A servo motor's stator core, 46 mm across and 27.3 mm long, must be gripped, centred and cooled by a frame 20.5 mm long between two end castings. With z = 0 at the front joint, x toward the cables and y up, the core starts at z = -2.3 and is clocked by a 2 mm pin from the top at z = 10; a 43.8 mm insulator passes ahead of it. The front casting offers a 48 mm bore 4.05 mm deep, the rear one a 48.57 mm nose 2 mm long, each joint having a 1 mm O-ring squeezed to 0.75 mm and a 2 mm dowel at (-23.5, 12.5), and four M3 tie screws pass at (±12.8, ±23.2). The outline is a 54 mm square, but a driver must pass along each corner to M4 screws on a 60 mm circle; the core reaches 100 °C and reacts 0.98 N m, and 10,000 frames are needed yearly.

The outside is the same all along, so the frame is cut from an extruded 6063-T6 profile. Its 5 mm corner grooves for the driver then need no machining, and there is no draft to turn away.

The bore is 45.91 mm, 0.09 mm under the core, and the frame is shrunk on hot. At 100 °C aluminium outgrows steel by about 0.04 mm over this diameter, so half the grip remains. Hoop stress is at most 0.09 / 46 x 69 GPa = 135 MPa.

A nose turned to 47.92 mm runs 3.3 mm forward and ends in a 1 mm lip of 44.4 mm bore. The core stops on it, and the insulator passes through.

The rear is bored to 48.6 mm, 2.75 mm deep, for the casting's nose and the O-ring. This leaves 1.4 mm at the grooves and 0.5 mm beside the 3.4 mm tie holes, the thinnest place. The dowels are tight here.

The model, in CadQuery:

```python
"""Frame."""

import cadquery as cq


def corners(x, y):
    return [(x, y), (-x, y), (-x, -y), (x, -y)]


CLEAR = {2: 2.2, 2.5: 2.9, 3: 3.4}
LEAD_IN = 0.4
SIDE = 54
FACE_W, GROOVE_R, EDGE_R = 33.4, 5, 1.2
FRAME_AT = 21
HOUSING_AT = 41.5
FRAME_L = HOUSING_AT - FRAME_AT
TIES = corners(12.8, 23.2)
TIE_HOLE = CLEAR[3]
DOWEL = (-23.5, 12.5)
DOWEL_D = 2
DOWEL_DEPTH = 3.2
CORE_D = 46
CORE_AT = 18.7
SHRINK_D, LIP_D, LIP_T = CORE_D - 0.09, 44.4, 1  # half the grip is left at 100 C
GLAND_DEPTH = 0.75
REGISTER_D, FRAME_NOSE_AT = 48, CORE_AT - LIP_T
FRAME_NOSE_D = REGISTER_D - 0.08
GLAND_D, HOUSING_NOSE_H = 48.6, 2
GLAND_AT = HOUSING_AT - HOUSING_NOSE_H - GLAND_DEPTH
RATING_AT = 31


def to_axis(points):
    """A solid round piece, revolved about z: (diameter, z)."""
    profile = [(0, points[0][1]), *[(d / 2, z) for d, z in points], (0, points[-1][1])]
    return cq.Workplane("XZ").polyline(profile).close().revolve(360, (0, 0, 0), (0, 1, 0))


def grooved(length):
    """The grooved square."""
    def reach(e):
        return max(abs(e.Center().x), abs(e.Center().y))

    return (
        cq.Workplane("XY")
        .rect(FACE_W, SIDE)
        .extrude(length)
        .union(cq.Workplane("XY").rect(SIDE, FACE_W).extrude(length))
        .edges("|Z")
        .filter(lambda e: reach(e) > SIDE / 2 - 0.1)
        .fillet(EDGE_R)
        .edges("|Z")
        .filter(lambda e: reach(e) < FACE_W / 2 + 0.1)
        .fillet(GROOVE_R)
    )


FRAME_NOSE_Z, LIP_Z, GLAND_Z, CLOCK_PIN_Z = (station - FRAME_AT for station in (FRAME_NOSE_AT, CORE_AT, GLAND_AT, RATING_AT))
FRAME_NOSE = [(FRAME_NOSE_D - 0.4, FRAME_NOSE_Z), (FRAME_NOSE_D, FRAME_NOSE_Z + LEAD_IN), (FRAME_NOSE_D, 0)]
FRAME_BORE = [(GLAND_D + 0.3, FRAME_L), (GLAND_D, FRAME_L - 0.3), (GLAND_D, GLAND_Z), (SHRINK_D + 0.6, GLAND_Z), (SHRINK_D, GLAND_Z - 0.3),
              (SHRINK_D, LIP_Z), (LIP_D, LIP_Z), (LIP_D, FRAME_NOSE_Z)]
SIDE_WALL = 8.5

clock_pin = (
    cq.Workplane("XZ", origin=(0, SIDE / 2, CLOCK_PIN_Z))
    .circle(DOWEL_D / 2)
    .extrude(SIDE_WALL)  # reamed through
)
ties = cq.Workplane("XY").pushPoints(TIES).circle(TIE_HOLE / 2).extrude(FRAME_L)

body = (
    grooved(FRAME_L)
    .union(to_axis(FRAME_NOSE))
    .cut(to_axis(FRAME_BORE))
    .cut(clock_pin)
    .cut(ties)
)
for z, inward in ((0, 1), (FRAME_L, -1)):
    for d, depth in ((DOWEL_D, DOWEL_DEPTH), (DOWEL_D - 0.2, DOWEL_DEPTH + 0.6)):
        body = body.cut(cq.Workplane("XY", origin=(*DOWEL, z)).circle(d / 2).extrude(inward * depth))

result = body
```
